A rescue exoskeleton is strapped to a firefighter's back by a flat metal plate. This part lies between that plate and his coat.

Datum: a point on the plate's centre line. Heights are measured up from it.

- The plate is 132 mm wide, up to +138 mm. Two windows, 40 × 150 mm, lie 36 mm to each side at +1 mm. Two more, as wide and in line below them, begin at -134 mm.
- Spread a forward push of 400 N at no more than 20 kPa.
- Clear three screw heads on washers, 22 mm across and 5.3 mm high in all, on the centre line at -124, +36 and +96 mm.
- Clear four heads, 9.5 mm across and 2.75 mm high, 60 mm to each side at -104 and +101 mm.
- Stay between -164 and +169 mm; strap slots start 79 mm to each side.
- Stand rain, hose spray and sweat without soaking them up.
- 6 a year.

The pressure limit sets the area: 400 N at 20 kPa needs 20,000 mm² with metal behind it. A pad of 144 × 300 mm, less its corners and holes and the plate's windows, has about 24,000 mm² and stays inside the room given.

I choose closed-cell foam, because open cells would fill with water. It is cut flat from 12 mm sheet, so every opening goes straight through and six a year need only a simple cutting pattern.

The highest heads stand 5.3 mm off the plate, which leaves 6.7 mm between them and the uncompressed face. The holes are 24 mm over the washers and 11 mm over the small heads, so the foam lies flat on the plate. The outer holes keep a 6.5 mm edge. Corners of about 29 mm radius leave no sharp point to dig in or peel.

CAD program (CadQuery, mm):

```python
"""Back pad."""

import cadquery as cq

SPINE_BOLTS = (1110, 1270, 1330)
PAD_T = 12
BACK_PAD = (144, 300, 1234)
BOX_Z = 1234
BOX_FEET = [(x, y) for x in (-60, 60) for y in (-104, 101)]


def make_pad(width, height, thickness, reliefs=()):
    pad = (
        cq.Workplane("XY")
        .box(width, height, thickness, centered=(True, True, False))
        .edges("|Z")
        .fillet(min(width, height) / 5)
    )
    for x, y, d in reliefs:
        pad = pad.faces(">Z").workplane(origin=(0, 0, 0)).moveTo(x, y).hole(d)
    return pad


WIDE_WASHER = (6.6, 22, 2)

width, height, middle = BACK_PAD

result = make_pad(
    width,
    height,
    PAD_T,
    [(0, z - middle, WIDE_WASHER[1] + 2) for z in SPINE_BOLTS]
    + [(x, BOX_Z + y - middle, 11) for x, y in BOX_FEET],
)
```
